- Fixed axle for a belt idler on a robot's servo drive.
- Datum: face of the aluminium plate that carries it. The plate is 12 mm thick, and the axle is fitted from the idler's side.
- Idler: 24 mm long, starting 7 mm from the plate.
- Bearings: two ball bearings, 15 × 28 × 7 mm, together reaching from 8 to 30 mm off the plate. Their inner rings are 19.2 mm across outside, their outer rings turn, and they must come off for service.
- Belt load: up to 1.7 kN across the axle, 19 mm from the plate, reversing many times a minute.
- Eight per robot, 3,200 a year.

A cantilevered axle works loose if its joint opens, so the stud and flange matter more than the pin. The load bends the joint with 1.7 × 19 = 32 N m. An M10 stud tightened to 30 N m clamps with about 15 kN. On a 32 mm flange with 27 mm spanner flats, that keeps the faces closed up to about 60 N m.

The stud's 7.7 mm relief neck then carries about 320 MPa of pull. Tightening also twists it with about 12 N m, or 135 MPa, which makes about 400 MPa together. That calls for quenched and tempered C45, which yields at 430 MPa in this bar size, and the torque must be held to. The stud is 11.5 mm long and stays inside the plate.

It is turned from bar, with the bearing seat finished to 15 h6. At the seat's root the stress is 56 MPa. An 18 mm shoulder touches only the inner ring. The seat ends at 30.15 mm, so a washer held by an M6 screw in the end closes on the axle and leaves the bearings 0.15 mm free.

The model, in build123d:

```python
"""Idler axle."""

import math
from typing import NamedTuple
from build123d import *

UP = (0, 0, 1)


def along(point, way, distance):
    return tuple(p + w * distance for p, w in zip(point, way))


def against(way):
    return tuple(-w for w in way)


def about(centre, half):
    return centre - half, centre + half


def middle(span):
    return (span[0] + span[1]) / 2


def size(span):
    return span[1] - span[0]


PITCH = {3: 0.5, 4: 0.7, 5: 0.8, 6: 1, 8: 1.25, 10: 1.5, 12: 1}  # M12 is the fine thread of switches and air fittings
BEARING_BORE = 15
WASHER_T = 1.6
PLATE = 12
LEAD_IN = 0.5


class Screws(NamedTuple):
    """A set of screws: way is where the shanks point, grip runs from under the heads to the thread's mouth."""
    head: str
    d: int
    length: int
    way: tuple
    grip: float
    seats: list


BELT_PITCH = 5
IDLER_LIP = 1
AXLE_SHOULDER, AXLE_PLAY, AXLE_STUD, AXLE_RELIEF = 18, 0.15, 10, (7.7, 2)  # an idler's axle is screwed into its plate by an M10 stud, at 30 N m


class Servo(NamedTuple):
    side: float
    length: float
    pilot: float
    circle: float
    screw: int
    shaft: float
    shaft_l: float
    torque: float


class Drive(NamedTuple):
    """Servo, gearbox, pulley and two idlers on one plate. rise runs from the belt's back to the pulley's axis, idler_gap along the belt from there to each idler."""
    motor: Servo
    ratio: int
    gearbox_l: float
    angled: bool
    pilot: float
    circle: float
    screw: int
    shaft: float
    plate: float
    belt_w: float
    teeth: int
    rise: float
    idler_gap: float
    collar: float
    foot: tuple  # the flange of an idler's axle: diameter, and across its flats

    @property
    def pitch_r(self):
        return self.teeth * BELT_PITCH / (2 * math.pi)

    @property
    def pulley_r(self):
        return round(self.pitch_r - 0.57, 1)

    @property
    def roller_w(self):
        return self.belt_w + 4

    @property
    def belt_at(self):
        return self.collar - IDLER_LIP + self.roller_w / 2

    @property
    def stud_l(self):
        return self.plate - 0.5

    @property
    def pin_l(self):
        return self.collar + self.roller_w - 2 * IDLER_LIP + AXLE_PLAY

    @property
    def newtons(self):
        return round(self.motor.torque * self.ratio * 0.95 / self.pitch_r * 1000, -1)

    @property
    def speed(self):
        return round(self.teeth * BELT_PITCH * 3000 / 60 / self.ratio)


LIFT = Drive(Servo(60, 130, 50, 70, 5, 14, 30, 1.27), 7, 62, True, 40, 52, 5, 14, PLATE, 20, 24, 27, 48, 8, (32, 27))


def axle_screws(feet, out, drive):
    """Each keeps an idler's bearings on its axle."""
    return Screws("Button", 6, 12, against(out), WASHER_T, [along(p, out, drive.pin_l + WASHER_T) for p in feet])


def outline(*corners):
    """A sketch through corners (u, v) or (u, v, radius)."""
    with BuildSketch() as sketch:
        Polygon(*[c[:2] for c in corners], align=None)
        for corner in corners:
            if len(corner) > 2 and corner[2]:
                fillet(sketch.vertices().sort_by_distance((*corner[:2], 0))[0], corner[2])
    return sketch.sketch


def box(x, y, z, mode=Mode.ADD):
    with Locations((middle(x), middle(y), middle(z))):
        Box(abs(size(x)), abs(size(y)), abs(size(z)), mode=mode)


def rods(d, points, way, length, mode=Mode.ADD):
    with Locations(*[Plane(origin=p, z_dir=way).location for p in points]):
        Cylinder(d / 2, length, align=(Align.CENTER, Align.CENTER, Align.MIN), mode=mode)


def holes(d, points, way, depth):
    rods(d, points, way, depth, Mode.SUBTRACT)


def mouths(screws):
    return [along(p, screws.way, screws.grip) for p in screws.seats]


def blind_thread(d, points, way, engaged):
    depth = math.ceil(engaged + 1.5 * PITCH[d])
    holes(d, points, way, depth)
    holes(d - PITCH[d], points, way, depth + 2 * PITCH[d])


def tapped(*sets):
    for s in sets:
        blind_thread(s.d, mouths(s), s.way, s.length - s.grip)


def spin(*corners):
    """Revolves corners (radius, z) about z."""
    revolve(Plane.XZ * outline(*corners), Axis.Z)


def axle_seat(collar, length):
    """15 h6 for two 6902 bearings; the shoulder touches the inner ring only."""
    return [(AXLE_SHOULDER / 2, collar), (BEARING_BORE / 2, collar), (BEARING_BORE / 2, length - LEAD_IN), (BEARING_BORE / 2 - LEAD_IN, length)]


drive = LIFT

(foot, flats), (neck, relief), stud, flange = drive.foot, AXLE_RELIEF, AXLE_STUD / 2, drive.collar - 2
with BuildPart() as pin:
    spin((0, -drive.stud_l), (stud - 1, -drive.stud_l), (stud, 1 - drive.stud_l), (stud, -relief), (neck / 2, -relief), (neck / 2, 0), (foot / 2, 0), (foot / 2, flange), (AXLE_SHOULDER / 2, flange),
         *axle_seat(drive.collar, drive.pin_l), (0, drive.pin_l))
    for side in (-1, 1):
        box(about(0, foot / 2), (side * flats / 2, side * foot), (0, flange), Mode.SUBTRACT)
    tapped(axle_screws([(0, 0, 0)], UP, drive))

result = pin.part
```
